With four stations in use, eight of the twelve pin seats in an indexing table's plate stand empty, and each needs a plug that keeps chips and fingers out of the latch below (IP40, dry halls). Measured from the plate's top, a seat is Ø14.5 mm down to 3.3 mm, M12×1 down to 11.8 mm, and then an Ø11 H7 guide for pins that opens downward at 20 mm. Fixtures lie flat on the plate, so nothing may stand out; the user swaps plugs for pins from above with a 5 mm hex key, and the plug bears only its own tightening. The yearly need is 1600.

A plug without working load, wanted 1600 times a year, suits free-cutting steel: 11SMnPb30, turned from bar, with a broached socket and zinc plating.

The Ø14 × 3 mm head has 0.25 mm of room all round and lies 0.3 mm under the plate's face. The threaded end reaches 7 mm below the head. That is 1.5 mm short of the end of the seat's thread, so the plug tightens on its head and leaves the H7 guide untouched for a later pin. A neck of Ø10.6 × 1.5 mm under the head lets it seat flat.

The socket is 3 mm deep for the 5 mm key. Its Ø5.1 mm pilot hole goes 1 mm deeper to take the broach's chips, and still leaves (10.6 - 5.1) / 2 = 2.75 mm of wall in the neck.

The model, in CadQuery:

```python
"""Seat plug; z = 0 is the underside of its head, 3.3 mm below the plate's top, and z points up."""

import math
import cadquery as cq

SEAT_THREAD = (12, 1)
SOCKET_LEAD = 0.6  # radius of a socket's countersink, in keys
EDGE = 0.5
SMALL_EDGE = 0.25
DRILL_POINT = 140
PLUG_HEAD_D = 14
PLUG_HEAD_H = 3
PLUG_KEY = 5
PIN_D = 11
PIN_PLAY = 0.01
PIN_THREAD_L = 7
PIN_NECK_D = 10.6
PIN_NECK_W = 1.5
PIN_KEY_DEPTH, BROACH_PILOT, CHIP_ROOM = 3, 0.1, 1


def tan(angle):
    return math.tan(math.radians(angle))


def drilled_hole(d, depth, top_z):
    """A hole that ends in the drill's point."""
    return (
        cq.Workplane("XZ", origin=(0, 0, top_z))
        .polyline([(0, 0), (d / 2, 0), (d / 2, -depth), (0, -depth - d / 2 / tan(DRILL_POINT / 2))])
        .close()
        .revolve(360, (0, 0), (0, 1))
    )


def hex_socket(key, top_z, depth):
    """A hexagon socket on the axis, with its lead-in."""
    lead = SOCKET_LEAD * key
    socket = (
        cq.Workplane("XY", origin=(0, 0, top_z))
        .polygon(6, key / math.cos(math.radians(30)))
        .extrude(-depth)
    )
    lead_in = (
        cq.Workplane("XZ", origin=(0, 0, top_z))
        .polyline([(0, 0), (lead, 0), (0, -lead)])
        .close()
        .revolve(360, (0, 0), (0, 1))
    )
    return socket, lead_in


key = PLUG_KEY

head = (
    cq.Workplane("XY")
    .circle(PLUG_HEAD_D / 2)
    .extrude(PLUG_HEAD_H)
    .faces("<Z")
    .workplane()
    .circle(PIN_NECK_D / 2)
    .extrude(PIN_NECK_W)
    .faces("<Z")
    .workplane()
    .circle(SEAT_THREAD[0] / 2)
    .extrude(PIN_THREAD_L - PIN_NECK_W)
)

# rounded corners at the root of the neck
head = head.edges("%CIRCLE").edges(cq.selectors.RadiusNthSelector(0)).fillet(EDGE)

head = head.faces(">Z").edges().chamfer(SMALL_EDGE)
head = head.faces("<Z").edges().chamfer((SEAT_THREAD[0] - PIN_D + PIN_PLAY) / 2)

head = head.cut(drilled_hole(key + BROACH_PILOT, PIN_KEY_DEPTH + CHIP_ROOM, PLUG_HEAD_H))
socket, lead_in = hex_socket(key, PLUG_HEAD_H, PIN_KEY_DEPTH)
head = head.cut(socket).cut(lead_in)

result = head
```
